In a robot's wrist a short 8 mm shaft passes through the side of a casting. Inside, it carries a mitre gear in grease; outside, a belt pulley that must stay dry. This part holds the shaft's bearings, and comes out with them as a unit. Depths in mm are from the casting's machined outer face.

- The casting has a 35 bore and three M3 threads on a 43 circle.
- Two 698 bearings (19 x 6) and a lip seal (16 x 5) go on the shaft.
- The gear's shims bear on the inner bearing, 18 deep.
- The pulley starts 3.6 outside the face. The belt's middle runs 8.5 outside it. Its two strands together pull with up to 100 N.
- The shaft turns at up to 3,400 rpm.
- The grease may reach 0.16 bar.
- 800 a year.

Everything here is round and shares one axis, so I turn it from C45 bar. The barrel is 35 across and enters the casting; a flange, 50 x 2, stops it on the outer face and takes the three M3 screws.

The belt pulls outside the bearings, so I spread them as far as the space allows. The inner one sits 18 to 12 deep. The outer one runs from 3 deep to 3 outside the face, in a 28 mm nose that ends 0.6 short of the pulley. Their centres are 15 apart and the belt is 8.5 beyond the outer one, which therefore carries 100 × 23.5 / 15 = 157 N.

Between the bearings the bore steps to 14 and then 16 for the lip seal, so grease stops before the outer bearing. An O-ring groove round the barrel, 5 deep, shuts the other way out.

The part in build123d (millimetres):

```python
"""Twist sleeve. z runs outward along the shaft; the casting's outer face lies at z = 42."""

import math
from collections import namedtuple
from build123d import *

UP = Plane.XY
LEFT = Plane((0, 0, 0), (1, 0, 0), (0, 1, 0))
PLAY = 0.04
TIGHT, SNUG = 0.03, 0.012  # off the seat of the lip seal; off the seat of a small ball bearing
LEAD_IN = 0.5
PITCH = {3: 0.5, 4: 0.7, 5: 0.8, 6: 1, 8: 1.25, 10: 1.5, 12: 1.75}
CLEAR = {3: 3.4, 4: 4.5, 5: 5.5, 6: 6.6, 8: 9, 10: 11, 12: 13.5}
CENTRE = [(0, 0)]
Round = namedtuple("Round", "start outside inside edge", defaults=((), LEAD_IN))
Cut = namedtuple("Cut", "name kind d top bottom at core pitch", defaults=(CENTRE, 0, None))


def polar(radius, angle, centre=(0, 0)):
    return centre[0] + radius * math.cos(math.radians(angle)), centre[1] + radius * math.sin(math.radians(angle))


def ring(pcd, count, first=0, centre=(0, 0)):
    return [polar(pcd / 2, first + 360 * k / count, centre) for k in range(count)]


def outward(a, b):
    """The angle of the normal to the straight that a hull has between two of its circles."""
    return math.degrees(math.atan2(b[1] - a[1], b[0] - a[0]) - math.acos((a[2] - b[2]) / math.dist(a[:2], b[:2])))


O_DEPTH = 1.15
O_WIDTH = 2
TWIST_APEX = -75
MITRE_BACK = 23
PACK = 1
FORK_OUT = 42
Side = namedtuple("Side", "plane apex rise radius idler")
TWIST_DRIVE = Side(LEFT, TWIST_APEX, 0, 45, (-41, 11.4))


def o_groove(bore, z):
    return bore - 2 * O_DEPTH, z - O_WIDTH / 2, z + O_WIDTH / 2


FLANGE_TOP, SLEEVE_TOP = 44, 45
SLEEVE_FOOT, CROSS_SEAL_Z, SLEEVE_RING_Z = MITRE_BACK + PACK, 32, 37  # a lip seal between a cartridge's bearings and an O-ring round it keep the belts dry
SLEEVE_D, TRUNNION_D = 35, 48
SLEEVE_GROOVE, TRUNNION_GROOVE = (o_groove(d, SLEEVE_RING_Z) for d in (SLEEVE_D, TRUNNION_D))


def sleeve_bores(rise):
    return [(19 - SNUG, SLEEVE_FOOT + 6), (14, CROSS_SEAL_Z + rise), (16 - TIGHT, SLEEVE_TOP - 6 + rise), (19 - SNUG, SLEEVE_TOP + rise)]


def sleeve(side):
    return Round(SLEEVE_FOOT, [(SLEEVE_D - PLAY, FORK_OUT), (50, FLANGE_TOP), (28, SLEEVE_TOP + side.rise)], sleeve_bores(side.rise))


SLEEVE_SCREWS = ring(43, 3, 60)
SLEEVE_CUTS = [(UP, [Cut("screw holes", "drill", CLEAR[3], FLANGE_TOP, FORK_OUT, SLEEVE_SCREWS)])]


def hull(plane, circles):
    """A sketch: the taut outline round circles (x, y, radius), listed anticlockwise. A negative radius presses in from outside."""
    with BuildSketch(plane) as sketch:
        if len(circles) == 1:
            with Locations(circles[0][:2]):
                Circle(circles[0][2])
        else:
            pairs = list(zip(circles, circles[1:] + circles[:1]))
            normals = [outward(a, b) for a, b in pairs]
            with BuildLine():
                for k, (a, b) in enumerate(pairs):
                    come, turn = normals[k - 1], (normals[k] - normals[k - 1]) % math.copysign(360, a[2])
                    ThreePointArc(*(polar(a[2], come + turn * part, a) for part in (0, 0.5, 1)))
                    Line(polar(a[2], normals[k], a), polar(b[2], normals[k], b))
            make_face()
    return sketch.sketch


def pad(plane, circles, z0, z1, draft=0, edge=0, mode=Mode.ADD):
    """Extrudes a hull from z0 to z1, narrowing by the draft, with its far edge rounded."""
    with BuildPart() as part:
        extrude(hull(plane.offset(z0), circles), z1 - z0)
        if draft:
            sides = [face for face in part.faces() if abs(face.normal_at().dot(plane.z_dir)) < 0.5]
            add(part.solid().draft(sides, plane.offset(z0), math.copysign(draft, z1 - z0)), mode=Mode.REPLACE)
        if edge:
            fillet([e for e in part.edges() if abs(plane.to_local_coords(e @ 0.5).Z - z1) < 0.01], edge)
    add(part.part, mode=mode)


def block(plane, low, high, mode=Mode.ADD):
    with Locations(plane.location * Pos(*low)):
        Box(*(b - a for a, b in zip(low, high)), align=Align.MIN, mode=mode)


def spun(plane, points, mode=Mode.ADD):
    """Revolves (radius, z) or (radius, z, corner radius) points about the plane's normal."""
    with BuildSketch(Plane(plane.origin, plane.x_dir, -plane.y_dir)) as section:
        Polygon(*[p[:2] for p in points], align=None)
        for r, z, radius in (p for p in points if len(p) == 3):
            fillet(section.vertices().sort_by_distance((r, z, 0))[0], radius)
    revolve(section.sketch, Axis(plane.origin, plane.z_dir), mode=mode)


def contour(shape, inside=False):
    """The (radius, z) points of a Round's outside or inside, with every free corner chamfered."""
    steps, way = (shape.inside or [(0, shape.outside[-1][1])], -1) if inside else (shape.outside, 1)
    points, z0 = [], shape.start
    for k, (d, z1) in enumerate(steps):
        drops = [way * (d - steps[n][0]) / 2 if 0 <= n < len(steps) else shape.edge for n in (k - 1, k + 1)]
        a, b = (shape.edge if d and drop >= shape.edge else 0 for drop in drops)
        points += [(d / 2 - way * a, z0), (d / 2, z0 + a), (d / 2, z1 - b), (d / 2 - way * b, z1)]
        z0 = z1
    return list(dict.fromkeys(points))


def turned(shape):
    spun(UP, contour(shape) + contour(shape, inside=True)[::-1])


def machine(setups):
    """Takes the machined features off, side by side."""
    for plane, cuts in setups:
        for cut in cuts:
            r = cut.d / 2
            if cut.kind == "face":
                block(plane, (*cut.at[0], cut.bottom), (*cut.at[1], cut.top + 1), Mode.SUBTRACT)
                continue
            if cut.kind in ("land", "side"):
                pad(plane, cut.at, cut.bottom, cut.top, mode=Mode.SUBTRACT)
                continue
            points = [(0, cut.top), (r, cut.top), (r, cut.bottom), (0, cut.bottom)]
            if cut.kind in ("seat", "mouth"):
                points[1:2] = [(r + LEAD_IN, cut.top), (r, cut.top - LEAD_IN)]
            if cut.kind == "tap":
                pitch = cut.pitch or PITCH[cut.d]
                core, floor = r - pitch / 2, cut.bottom - 2 * pitch
                points[3:] = [(core, cut.bottom), (core, floor), (0, floor - 0.36 * core)]
            if cut.kind == "spigot":
                points = [(r, cut.top), (cut.core / 2, cut.top), (cut.core / 2, cut.bottom), (r, cut.bottom)]
            with BuildPart(mode=Mode.PRIVATE) as tool:
                spun(UP, points)
            add([tool.part.moved(plane.location * Pos(x, y)) for x, y in cut.at], mode=Mode.SUBTRACT)


def groove(d, z0, z1):
    """Round a shaft; d is the diameter of its floor."""
    spun(UP, [(d / 2, z0), (d, z0), (d, z1), (d / 2, z1)], Mode.SUBTRACT)


shape = sleeve(TWIST_DRIVE)
setups = SLEEVE_CUTS
grooves = [SLEEVE_GROOVE]

with BuildPart() as part:
    turned(shape)
    for sizes in grooves:
        groove(*sizes)
    machine(setups)

result = part.part
```
